A junction box has to ride behind a robot's base, and this part carries it. Datum: the robot's vertical axis and the top of its 30 mm base plate, whose tongue is 500 mm wide and ends 490 mm behind the axis. An earth screw sits on the tongue's middle line at 420 mm and must stay reachable.

The box's floor centre lies 895 mm behind the axis on the same line. The box is turned 45° to it and fixed by four M8 screws at 310 x 70 mm. Two cable bundles, up to 39 mm thick, enter from below, 30 mm off the floor's long middle line, at 10 and 85 mm from its centre. They pass a rubber plate of 240 x 110 mm that lies in the box's floor and needs support from beneath at its ends.

The box weighs about 25 kg, and someone will step on the outer edge: allow 1 kN at 1,070 mm. 150 a year.

Everything here lies in one plane, so a flat plate is enough: S235, 12 mm, laser-cut, with no bends or welds. Four M12 screws hold it to the tongue, 300 mm apart.

A slot 90 mm wide runs in from the front edge and leaves the earth screw open. It ends at 540 mm, so the weakest section is at the tongue's edge, where 300 mm of plate remain. A foot at the outer edge gives 1,000 x 0.58 = 580 Nm there. With 300 x 12² / 6 = 7,200 mm³ that is 81 MPa, and the box adds about 14. An 8 mm plate would see more than twice as much.

Under the box I cut an opening of 220 x 110 mm, turned with it. It is 20 mm shorter than the rubber plate, which leaves a 10 mm ledge at each end, and both bundles pass freely. The M8 threads are tapped in the plate, so nobody has to hold nuts from below. The outer corner is cut off parallel to the box.

CAD program (CadQuery, mm):

```python
"""Shelf."""

import cadquery as cq

CLEAR = {8: 9, 12: 13.5}  # ISO 273, medium
BASE_HEADING = 135
SHELF, SHELF_T = [(-390, -195), (-390, -45), (-540, -45), (-540, 45), (-390, 45), (-390, 195), (-945, 195), (-1072, 68), (-1072, -195)], 12
SHELF_HOLES = [(x, y) for x in (-420, -465) for y in (-150, 150)]
BOX_X = -895
BOX_OPENING = (240, 110)
ENTRY_LEDGE = 10
BOX_TAP = 8

shelf = (
    cq.Workplane("XY")
    .polyline(SHELF)
    .close()
    .extrude(SHELF_T)
    .edges("|Z")
    .filter(lambda e: abs(e.Center().x + 540) < 1)
    .fillet(30)
    .edges("|Z")
    .filter(lambda e: any(abs(e.Center().x - x) < 0.01 for x in (-390, -945, -1072)))
    .fillet(15)
)

box_on_base = cq.Workplane("XY", origin=(BOX_X, 0, 0)).transformed(rotate=(0, 0, -BASE_HEADING))
opening = (
    box_on_base
    .rect(BOX_OPENING[0] - 2 * ENTRY_LEDGE, BOX_OPENING[1])
    .extrude(SHELF_T)
    .edges("|Z")
    .fillet(20)
)

# Threads are plain at their major diameter
box_taps = (
    cq.Workplane("XY", origin=(BOX_X, 0, 0))
    .transformed(rotate=(0, 0, -BASE_HEADING))
    .rarray(310, 70, 2, 2)
    .circle(BOX_TAP / 2)
    .extrude(SHELF_T)
)
shelf_holes = cq.Workplane("XY").pushPoints(SHELF_HOLES).circle(CLEAR[12] / 2).extrude(SHELF_T)

result = shelf.cut(opening).cut(shelf_holes).cut(box_taps)
```
